Under each side arm of a spraying drone hangs a tube that carries a nozzle bar. The part to design hangs that tube from the arm, and also closes the inner clamp of the motor pod above. Datum: the arm's axis, straight above the hanging tube.

- Arm: tube of 38 mm, level.
- Pod: M4 threads overhead at 26 to each side of the arm, on the datum; their spacers end 0.7 below the arm's axis.
- Hanging tube: 22 mm outside, 1 mm wall, vertical, its top end at 23 below the datum; cross hole of 4.2 at 44 below, along the arm.
- Nozzle bar: 265 below, may be knocked with 20 N along the arm.
- Must come off for repair.
- Constant vibration, farm chemicals, sun.
- Yearly need: 32,000.

Two jobs meet here, a half clamp and a socket, and one moulding in PA6-GF30 does both without corrosion or welding.

The upper side is a half ring with a 3 mm wall, bored to the arm's 38. Its 4 mm ears stop 1 below the arm's axis, so the screws close a small gap and the ring grips.

Below it a socket, 28.6 across at the top, takes the tube for 33 mm. The bore starts at 22.3 and opens downward with its draft, so the core draws and the tube enters easily. A step at 23 below the axis sets the tube's height. A cross bolt through a drilled 4.2 hole keeps it from dropping or turning.

A 20 N knock bends the socket's root with 20 x 242 = 4.8 N m. On about 1,420 mm³ that is 3.4 MPa, so vibration and wear matter more than strength.

Wear is why the socket has a slot down one side, a quarter turn from the bolt. The bore is 22.3 wide at the step and 22.9 at the mouth, so in a closed socket the 22 mm tube could rock and swing the nozzle bar about 4 mm each way, which would wear the socket and the bolt's holes. The bolt couldn't be trusted to stop this, as it would have to keep a closed nylon ring squeezed by 0.7. The slot runs from 1 below the step to the mouth and widens from 3 mm to 3.6, so its core draws too. Closing a free ring by 0.7 would strain its 3 mm wall by only about 0.4%. Here the closed root above the slot holds the ring back, so the wall near there may strain by about 1%, a third of what breaks this nylon when dry; the slot's end is round to spare it. So the bolt can grip the tube and be drawn up again if the nylon creeps. Loosened and pulled, it frees the tube for repair. A knock along the arm hardly stresses the wall where the slot lies, so the 3.4 MPa stands.

CAD program (CadQuery, mm):

```python
"""Drop clamp."""

from math import radians, tan
import cadquery as cq

TUBE_D = 38
CLAMP_Y = 26
CAP_EAR = 4
DROP_D = 22
DROP_TOP = -23
DROP_BOLT = -44
CROSS_HOLE, SPRAY_SOCKET_D = 4.2, 28
SLOT_W = 3
CLEAR = {3: 3.4, 4: 4.5, 5: 5.5}
UP = (0, 0, 1)
DOWN = (0, 0, -1)
BOTH = (-1, 1)


def boss(point, along, d, length, draft):
    """Round boss from the point; draft narrows it on its way."""
    end_r = d / 2 - length * tan(radians(draft))
    return cq.Workplane(obj=cq.Solid.makeCone(d / 2, end_r, length, cq.Vector(*point), cq.Vector(*along)))


def cap(wall, length):
    """A half round under the arm tube, with two ears."""
    return (
        cq.Workplane("YZ")
        .circle(TUBE_D / 2 + wall)
        .extrude(length / 2, both=True)
        .union(cq.Workplane("XY").box(length, 2 * CLAMP_Y + 11, CAP_EAR).translate((0, 0, -1 - CAP_EAR / 2)))
        .cut(cq.Workplane("XY").box(length + 10, 80, 40).translate((0, 0, 19)))
    )


def socket_slot():
    """It lets the bolt close the socket on the tube; it widens downward, so that its core draws."""
    top, length = DROP_TOP - 1, 36
    foot = SLOT_W / 2 + length * tan(radians(0.55))
    return (
        cq.Workplane("XZ")
        .polyline([(-foot, top - length), (foot, top - length), (SLOT_W / 2, top), (-SLOT_W / 2, top)])
        .close()
        .extrude(20)
        .edges("|Y")
        .fillet(1.4)
    )


def drop_clamp_moulding():
    oblong = cq.Sketch().rect(34, 2 * CLAMP_Y + 9).vertices().fillet(4)
    outline = cq.Workplane("XY", origin=(0, 0, -24)).placeSketch(oblong).extrude(24, taper=-2)
    tube = cq.Workplane("YZ").circle(TUBE_D / 2).extrude(25, both=True)
    bolt_holes = (
        cq.Workplane("XY")
        .pushPoints([(0, k * CLAMP_Y) for k in BOTH])
        .circle(CLEAR[4] / 2)
        .extrude(-8)
    )
    return (
        cap(3, 40)
        .intersect(outline)
        .union(boss((0, 0, -15), DOWN, SPRAY_SOCKET_D + 0.6, 41, 0.6))
        .cut(tube)
        .cut(boss((0, 0, DROP_TOP), DOWN, DROP_D + 0.3, 34, -0.55))
        .cut(socket_slot())  # through one side only, a quarter turn from the bolt
        .cut(boss((0, 0, DROP_TOP), UP, DROP_D - 1.6, 12, 0.6))
        .cut(bolt_holes)
    )


cross_hole = cq.Workplane("YZ").center(0, DROP_BOLT).circle(CROSS_HOLE / 2).extrude(40, both=True)

result = drop_clamp_moulding().cut(cross_hole)
```
